Inner front wall of a benchtop instrument: it holds up the front of the outer shell and carries the bezel and the control board. 400 a year. In mm: y from the middle, z from the bench, depth back from the wall's front face.
- Base plate, top at z 42: M4 threads at y ±40 and ±200, depth 14, reached from above.
- Shell, resting on the wall: inside faces at y ±246 and z 596, inside corner radius 6.
- Bezel: M4 threads in front of the wall at y ±233, z 200 and 430, screwed from behind.
- Cooling air enters through bezel openings at z 95 to 163 and z 465 to 533. Pass at least 70 cm² behind each.
- Control board on two M3 spacers at y 186, z 96 and 162; a key press puts 3 N on it.
- Its cable passes a grommet at y 95, z 129, made for a 25 mm hole in 1.5 mm sheet.

The wall is a shallow pan of 1.5 mm galvanised steel, laser-cut and folded, which needs no special tool at 400 a year. The grommet sets the thickness, and 22 mm flanges on all four sides stiffen the sheet.

Outside it measures 491 x 554 mm. That leaves 0.5 mm to the shell on each side, while the top flange reaches z 596 and carries the shell. The bottom flange lies on the base and turns inward, so its four screws go in from above. Each flange stops 8 mm short of the flat's corners, so the bends never meet and no corner needs welding.

Behind each bezel opening are twenty upright slots, 64 x 6 mm at 12 mm pitch: 20 x 3.76 = 75 cm². They end at y 32, which leaves the sheet whole around the cable hole and the control board.

The bezel's holes are 5.5 mm for M4, so the bezel can be shifted to line up with the shell. Their edges stay 5.75 mm from the side bends, where a hole would be pulled out of round.

The model, in FreeCAD:

```python
"""Front wall."""

import math

import FreeCAD as App
import Part
from FreeCAD import Vector


def grid(xs, ys):
    return [(x, y) for x in xs for y in ys]


def row(count, pitch, middle=0):
    return [middle + (i - (count - 1) / 2) * pitch for i in range(count)]


WIDTH = 500
TOP = 600
SIDE = WIDTH / 2
SKIN = 4
REAR_R = 8
VENT_Z = 499
GRILLE_Z = 129
PANEL_Y = 186
SHEET = 1.5
BASE_Z = 42
PANEL_HOLE = (95, 129)
CLEAR = {3: 3.4, 4: 4.5, 5: 5.5, 6: 6.6}
FRONT_FEET = grid([14], (-200, -40, 40, 200))
BEZEL_HOLES = grid((-233, 233), (200, 430))
PANEL_HOLES = grid([0], row(2, 66))
Y, Z = Vector(0, 1, 0), Vector(0, 0, 1)


def shifted(points, by):
    return [(x + by[0], y + by[1]) for x, y in points]


def holes(d, points):
    return [Part.makeCylinder(d / 2, 100, Vector(x, y, -50)) for x, y in points]


def slots(length, width, points, angle=0):
    r = width / 2
    c = length / 2 - r
    outline = Part.Wire([
        Part.LineSegment(Vector(-c, -r, -50), Vector(c, -r, -50)).toShape(),
        Part.Arc(Vector(c, -r, -50), Vector(c + r, 0, -50), Vector(c, r, -50)).toShape(),
        Part.LineSegment(Vector(c, r, -50), Vector(-c, r, -50)).toShape(),
        Part.Arc(Vector(-c, r, -50), Vector(-c - r, 0, -50), Vector(-c, -r, -50)).toShape(),
    ])
    slot = Part.Face(outline).extrude(Vector(0, 0, 100))
    slot.rotate(Vector(0, 0, 0), Z, angle)
    return [slot.translated(Vector(x, y, 0)) for x, y in points]


def flange(a, b, up, height, t=SHEET, r=SHEET):
    """A leg bent toward up from the outer edge a-b of a sheet that lies to the left of that edge."""
    start = Vector(a[0], a[1], 0)
    along = Vector(b[0], b[1], 0) - start
    out = along.cross(up)
    out.normalize()

    def at(u, v):
        return start + out * u + up * v

    k = math.sqrt(0.5)
    R = r + t
    section = Part.Wire([
        Part.Arc(at(0, 0), at(R * k, R - R * k), at(R, R)).toShape(),
        Part.LineSegment(at(R, R), at(R, height)).toShape(),
        Part.LineSegment(at(R, height), at(r, height)).toShape(),
        Part.LineSegment(at(r, height), at(r, R)).toShape(),
        Part.Arc(at(r, R), at(r * k, R - r * k), at(0, t)).toShape(),
        Part.LineSegment(at(0, t), at(0, 0)).toShape(),
    ])
    return Part.Face(section).extrude(along)


def end_wall(feet):
    """A pan with its flanges toward +z; y is the height in the product."""
    bend = REAR_R - SKIN
    half, low, high = SIDE - SKIN - 0.5 - bend, BASE_Z + bend, TOP - SKIN - bend
    sheet = Part.makeBox(2 * half, high - low, SHEET, Vector(-half, low, 0))
    edges = (
        ((8 - half, low), (half - 8, low)),
        ((half, low + 8), (half, high - 8)),
        ((half - 8, high), (8 - half, high)),
        ((-half, high - 8), (-half, low + 8)),
    )
    pan = sheet.multiFuse([flange(a, b, Z, 22, r=bend - SHEET) for a, b in edges]).removeSplitter()
    return pan.cut([Part.makeCylinder(5.5 / 2, SHEET, Vector(x, BASE_Z, z), Y) for x, z in feet])


cuts = slots(64, 6, grid(row(20, 12, -85), (GRILLE_Z, VENT_Z)), 90)
cuts += holes(5.5, BEZEL_HOLES)
cuts += holes(CLEAR[3], shifted(PANEL_HOLES, (PANEL_Y, GRILLE_Z)))
cuts += holes(25, [PANEL_HOLE])

result = end_wall([(y, x) for x, y in FRONT_FEET]).cut(cuts).removeSplitter()
Part.show(result)
```
